The lever that locks a surveying instrument to its base is a bare strip of 2 mm steel. It needs a finger grip that is kind to cold hands.

- The lever is 10 mm wide, with 2 mm corner radii. It ends 5 mm beyond a 2.7 mm hole, which is the datum.
- A 2.2 × 6.5 mm tapping screw comes up through that hole, its head under the lever.
- A finger pushes sideways with 45 N to swing the lever through 20°.
- Room: 9 mm inward from the hole to the base's wall, and 18 mm above the lever.
- Sun, rain, −20 to 50 °C.
- 2,000 a year.

The sideways push should not hang on one small screw. The knob therefore sits astride the lever: a slot 10.4 mm wide and 2 mm deep takes the 45 N on its flanks, and the screw only holds the knob down.

I mould it in ASA, which stands sunlight. It is 14 mm long, 14.4 mm wide and 10 mm high in all, with the top edges rounded by 2 mm. Its inner end stops 6.5 mm from the hole, 2.5 mm short of the wall.

A solid block would sink as it cools, so it is hollow, with walls and roof of about 2 mm. A 4.6 mm post in the middle has a 1.8 mm hole, 5.5 mm deep. The screw reaches 4.5 mm into it. Slot and hollow open downward with draft, so a plain two-part mould does.

The part in CadQuery (millimetres):

```python
"""Lock knob. Sits astride the lever's end."""

import cadquery as cq

LOCK_T = 2


def boss(d, x, y, tip, root, draft=1):
    """A drafted round post along z: d at its tip, wider at its root."""
    return cq.Workplane(origin=(x, y, tip)).circle(d / 2).extrude(root - tip, taper=-draft)


def prism(x0, x1, y0, y1, r, z, high, draft=0):
    """A rectangle with round corners, raised along z; it narrows by the draft."""
    return (
        cq.Workplane(origin=((x0 + x1) / 2, (y0 + y1) / 2, z))
        .sketch()
        .rect(x1 - x0, y1 - y0)
        .vertices()
        .fillet(r)
        .finalize()
        .extrude(high, taper=draft)
    )


def lever_slot():
    return prism(-9, 5.3, -5.2, 5.2, 1, -LOCK_T, LOCK_T, 3)


knob = (
    prism(-6.5, 7.5, -7.2, 7.2, 3, -LOCK_T, 10, 2)
    .faces(">Z")
    .edges()
    .fillet(2)
    .cut(lever_slot())
    .cut(prism(-4.4, 5.1, -5, 5, 1, 0, 6, 2))
    .union(boss(4.6, 0, 0, 0, 6.1))
    .cut(cq.Workplane().circle(1.8 / 2).extrude(5.5))
)

result = knob
```
